- Hollow motor shaft for a robot wrist: 3,000 rpm, 0.4 N m peak, braked with 0.4 N m.
- Heights from its front face.
- Gear cam: fits over Ø25 for the first 1.5 mm; four M2 screws on Ø20.5 at 45° enter 3 mm.
- Front bearing: 25 × 37 × 7, at 1.5 to 8.5 mm.
- Magnet ring: bore Ø25, at 11.5 to 23.5 mm.
- Rear bearing: 17 × 26 × 5, at 26.5 to 31.5 mm, with 50 N of preload.
- Brake disc: bore Ø16.5 with two flats 14.8 apart, at 34 to 38 mm.
- Encoder ring: bore Ø15.5, flat 7.4 mm from the axis, at 41 to 44 mm.
- A Ø12 tube passes through; a 12 × 16 × 3 seal sits in the front end.
- 1,200 a year.

Everything on this shaft has to slide on from one end or the other, so I order the diameters round one collar. Ø27.6 stands between front bearing and magnets. Behind it the shaft steps down through Ø25, 19.6, 17, 16.5 and 15.5, and each piece passes the seats of those behind it.

The bore is Ø13, which leaves 0.5 mm round the tube. That makes thin walls, down to 0.9 mm at the flats, so I choose C45 steel rather than aluminium. It is turned, and the two bearing seats are ground for a light press.

Two milled flats, 14.76 mm apart, run from 34 mm to the end. One pair of cuts drives the brake disc and clocks the encoder ring, whose set screw bears there.

In front, a Ø16 pocket takes the seal. The M2 threads lie midway between pocket and bearing seat, with about 1.25 mm of steel on both sides.

The model, in build123d:

```python
"""Small rotor shaft. z counts from the joint's origin, not from the shaft: the front face lies at z = -14, the encoder's end at z = 30."""

from math import dist
from types import SimpleNamespace
from build123d import *

SLIP = 0.04
BEARING_FIT = 0.01
BOND_GAP = 0.02
LEAD_IN = 0.5
EDGE = 0.3
SEAM_GAP = 2
MOULD_R = 0.5
GASKET_GAP = 1
GROMMET_T = 1.5
PITCH = {2: 0.4, 2.5: 0.45, 3: 0.5, 4: 0.7, 5: 0.8, 6: 1, 8: 1.25}


def circle_of(d, count, pcd, start):
    """A circle of screws: thread, number, pitch circle, angle of the first."""
    return SimpleNamespace(d=d, count=count, pcd=pcd, start=start)


def joint(**sizes):
    """A joint module. z runs from the output to the cap, 0 is on the branch, and the branch points along x. The heights follow from the stack."""
    j = SimpleNamespace(**sizes)
    j.seat = j.mouth - SEAM_GAP
    j.tube_z = j.seat + GROMMET_T + 0.5
    j.flange_top = j.seat + j.flange_t
    j.race_top = j.flange_top + j.race_t
    j.cup_mouth = j.race_top + j.cup_length
    j.gear_back = j.cup_mouth + 1
    j.plate_top = j.gear_back + j.plate_t
    j.web_front = j.plate_top + j.plate_t
    j.web_back = j.web_front + j.web_t
    j.front_z = j.gear_back + j.lip
    j.hub_top = j.front_z + j.front[2]
    j.stack_z = j.hub_top + j.winding + j.air
    j.stack_top = j.stack_z + j.stack
    j.rear_z = j.stack_top + j.winding + j.air
    j.motor_top = j.rear_z + j.rear_wall
    j.brake_z = j.motor_top - SPIGOT
    j.brake_top = j.brake_z + j.brake_t
    j.code_z = j.brake_top + SPIGOT + 0.5
    j.shaft_top = j.code_z + CODE_T
    j.step_z = j.shaft_top + 0.5
    j.code_top = j.step_z + CODE_T
    j.tube_top = j.code_top + 2.5
    j.board_z = j.brake_top + EAR_T + j.standoff
    j.cap_z = j.top + GASKET_GAP
    j.cap_top = j.cap_z + j.cap_t + j.bezel_t
    j.nose_z = j.gear_back - j.nose_pilot
    j.cam_z = j.cup_mouth - 1 - j.cam_t
    j.flats_z = j.motor_top + 0.5
    return j


def socket_at(kind, x, y, heading, turn=0):
    """Where the wires leave a plug, seen on the board, and which way."""
    return SimpleNamespace(kind=kind, at=Rot(0, 0, turn) * Pos(x, y) * Rot(0, 0, heading))


EAR_T = 1.5
SPIGOT = 1
CODE_T = 3
CORE_PIN_D = 3
SENSOR_LEAD = 1
LARGE = joint(
    name="Large", d=118, branch_d=117, mouth=-74, top=60, branch=68, line_z=-44, mark=-72,
    bezel_bore=94, bezel_t=2.5, bezel_edge=1.8, cap_d=113, cap_t=1.5, cap_screws=circle_of(3, 4, 106, 45), cap_screw=10,
    bore=111, room=109, rim=99, rim_t=9, web_t=8, branch_room=101, branch_wall=12,  # housing inside
    pilot=78, pilot_t=3, seam_screws=circle_of(4, 10, 98, 18), seam_screw=12, way=7.5, dowel=(4, 10), branch_turn=9,  # seam
    flange_d=107, flange_t=9, boss_d=26, tube=(18, 14), tube_step=17, grommet=(9, 12, 16), cup_screws=circle_of(6, 10, 38, 0), cup_screw=30,  # output
    gear_d=107, race_d=68, race_t=15, cup_d=61, cup_wall=0.7, cup_length=30, cup_boss=(48, 5), ring_t=12, ring_pilot=76,  # size 25 gear
    cam_t=8, nose_pilot=0.5, cam_screws=circle_of(3, 4, 31, 45), cam_screw=16, gear_screws=circle_of(4, 10, 100, 0), gear_screw=25,
    core_screws=circle_of(3, 2, 98, 8), core_screw=16, core_pin=circle_of(CORE_PIN_D, 1, 98, 116),  # hold and clock gear and motor as one cartridge
    plate_t=4, lip=2, front=(40, 52, 7), rear=(25, 37, 7), shaft_bore=20, seal=(24, 4), tail_d=24, code_seat=23, flats=22,  # rotor shaft and bearings
    motor_d=89, stator=(85, 53), rotor=(52, 42), stack=22, winding=4, air=1, rear_wall=9.5, lead_r=38, lead_hole=6,  # motor
    brake_d=66, brake_t=12, brake_pilot=45, ear_r=4, code_d=52, standoff=12, stud=19, hex=5.5, posts=circle_of(3, 3, 74, 90),  # brake and encoders
    board_d=96, board_hole=20, board_flat=41, encoder_at=144, drop_x=47, drop_y=9, lead_drop=44, power=2.2, motor_lead=2,  # board, and wires of 1.5 mm2
    sockets={"shaft power": socket_at("Power socket", -15, 0, 0), "shaft signal": socket_at("Signal socket", 0, 16, 270), "branch power": socket_at("Power socket", 38, -4, 0),
             "branch signal": socket_at("Signal socket", 36, 10, 0), "motor": socket_at("Motor socket", 0, -36.5, 270), "brake": socket_at("Brake socket", 15, -19.5, 270),
             "thermistor": socket_at("Thermistor socket", -15.5, -19.5, 270)},
    rated=140, peak=180,  # 0.125 Nm/A: 1.87 Nm at 15 A, and 2.4 Nm at the drive's 20 A, through a gear of 75 %
)
SMALL = joint(
    name="Small", d=80, branch_d=79, mouth=-50, top=42, branch=50, line_z=None, mark=-90,
    bezel_bore=63, bezel_t=2, bezel_edge=1.2, cap_d=76.6, cap_t=1.2, cap_screws=circle_of(2.5, 3, 71, 60), cap_screw=8,
    bore=74, room=72, rim=66, rim_t=7.5, web_t=5, branch_room=67, branch_wall=8,  # housing inside
    pilot=50, pilot_t=2.5, seam_screws=circle_of(3, 8, 62, 22.5), seam_screw=10, way=6, dowel=(3, 8), branch_turn=0,  # seam
    flange_d=70, flange_t=7, boss_d=15, tube=(12, 8.5), tube_step=11, grommet=(6, 8, 10.5), cup_screws=circle_of(4, 6, 21, 0), cup_screw=20,  # output
    gear_d=70, race_d=44, race_t=10, cup_d=35, cup_wall=0.5, cup_length=20, cup_boss=(29, 3), ring_t=8, ring_pilot=46,  # size 14 gear
    cam_t=5, nose_pilot=0, cam_screws=circle_of(2, 4, 20.5, 45), cam_screw=10, gear_screws=circle_of(3, 8, 60, 0), gear_screw=16,
    core_screws=circle_of(2.5, 2, 62, 10), core_screw=12, core_pin=circle_of(CORE_PIN_D, 1, 62, 100),  # hold and clock gear and motor as one cartridge
    plate_t=3, lip=1.5, front=(25, 37, 7), rear=(17, 26, 5), shaft_bore=13, seal=(16, 3), tail_d=16.5, code_seat=15.5, flats=14.8,  # rotor shaft and bearings
    motor_d=54, stator=(50, 32), rotor=(31, 25), stack=12, winding=2.5, air=0.5, rear_wall=7, lead_r=22, lead_hole=3.5,  # motor
    brake_d=40, brake_t=7, brake_pilot=32, ear_r=2.9, code_d=32, standoff=10, stud=12, hex=4, posts=circle_of(2.5, 3, 48, 90),  # brake and encoders
    board_d=64, board_hole=14, board_flat=26, encoder_at=135, drop_x=30, drop_y=7.7, lead_drop=28.5, power=1.5, motor_lead=1.2,  # board, and wires of 0.5 mm2
    sockets={"shaft power": socket_at("Wrist power socket", -12, -1, 0), "shaft signal": socket_at("Signal socket", 0, 11, 270), "branch power": socket_at("Wrist power socket", 23, -1.4, 0),
             "branch signal": socket_at("Signal socket", 21.5, 12, 0), "motor": socket_at("Wrist motor socket", 0, -23, 270)},
    rated=15, peak=28,  # 0.125 Nm/A: 0.22 Nm at 1.8 A, and 0.4 Nm at the drive's 3.2 A, through a gear of 70 %
)
for size in (LARGE, SMALL):
    size.sockets["encoder"] = socket_at("Encoder socket", size.lead_drop - 5 * SENSOR_LEAD, 0, 0, size.encoder_at)


def chamfered(points):
    """The corners of a half section, (r, z) or (r, z, chamfer), with the chamfers worked in."""
    corners = []
    for before, here, after in zip([points[-1], *points], points, [*points[1:], points[0]]):
        if len(here) == 2:
            corners.append(here)
            continue
        for other in (before, after):
            share = here[2] / dist(here[:2], other[:2])
            corners.append((here[0] + (other[0] - here[0]) * share, here[1] + (other[1] - here[1]) * share))
    return corners


def half_section(points, rounded=(), radius=MOULD_R):
    with BuildSketch(Plane.XZ) as section:
        with BuildLine():
            Polyline(*chamfered(points), close=True)
        make_face()
        for corner in rounded:
            fillet(section.vertices().sort_by_distance(corner)[0], radius)
    return section.sketch


def round_the(circle):
    return PolarLocations(circle.pcd / 2, circle.count, circle.start)


def sunk(d, depth):
    """A hole that goes one way only, into the face at the current places."""
    Cylinder(d / 2, depth, align=(Align.CENTER, Align.CENTER, Align.MAX), mode=Mode.SUBTRACT)


def tapped(d, depth):
    """A blind thread, with the core hole two pitches deeper."""
    sunk(d, depth)
    sunk(d - PITCH[d], depth + 2 * PITCH[d])


def thread_for(d, engaged):
    """Depth of thread for a screw that goes so far in."""
    return round(engaged + 1.6 * PITCH[d], 1)


def rotor_shaft_outline(j, stock=0):
    """With stock, as it is before the two bearing seats are ground."""
    bore, nose, seat, journal = j.shaft_bore / 2, (j.front[0] + BEARING_FIT) / 2 + stock, (j.rotor[1] - SLIP) / 2, (j.rear[0] + BEARING_FIT) / 2 + stock
    collar, shoulder, tail = j.front[0] / 2 + j.lip - 0.2, j.rear[0] / 2 + j.lip - 0.2, (j.tail_d - SLIP) / 2
    seal, seal_top, code_seat = j.seal[0] / 2, j.nose_z + j.seal[1] + 0.2, (j.code_seat - BOND_GAP) / 2
    return [(seal, j.nose_z, EDGE), (nose, j.nose_z, LEAD_IN), (nose, j.hub_top), (collar, j.hub_top), (collar, j.stack_z), (seat, j.stack_z), (seat, j.stack_top, LEAD_IN), (shoulder, j.stack_top),
            (shoulder, j.rear_z), (journal, j.rear_z), (journal, j.flats_z - LEAD_IN), (tail, j.flats_z), (tail, j.code_z), (code_seat, j.code_z), (code_seat, j.shaft_top, EDGE),
            (bore, j.shaft_top), (bore, seal_top), (seal, seal_top)]


def cam_thread(j):
    return thread_for(j.cam_screws.d, j.cam_screw - (j.nose_z - j.cam_z))


j = SMALL

with BuildPart() as part:
    revolve(half_section(rotor_shaft_outline(j)), Axis.Z)
    with BuildSketch(Plane.XY.offset(j.flats_z)):  # two flats drive the brake disc and clock the code ring
        Circle(j.tail_d)
        Rectangle(j.flats - SLIP, 2 * j.tail_d, mode=Mode.SUBTRACT)
    extrude(amount=j.shaft_top - j.flats_z, mode=Mode.SUBTRACT)
    with Locations(Plane.YX.offset(-j.nose_z)), round_the(j.cam_screws):
        tapped(j.cam_screws.d, cam_thread(j))

result = part.part
```
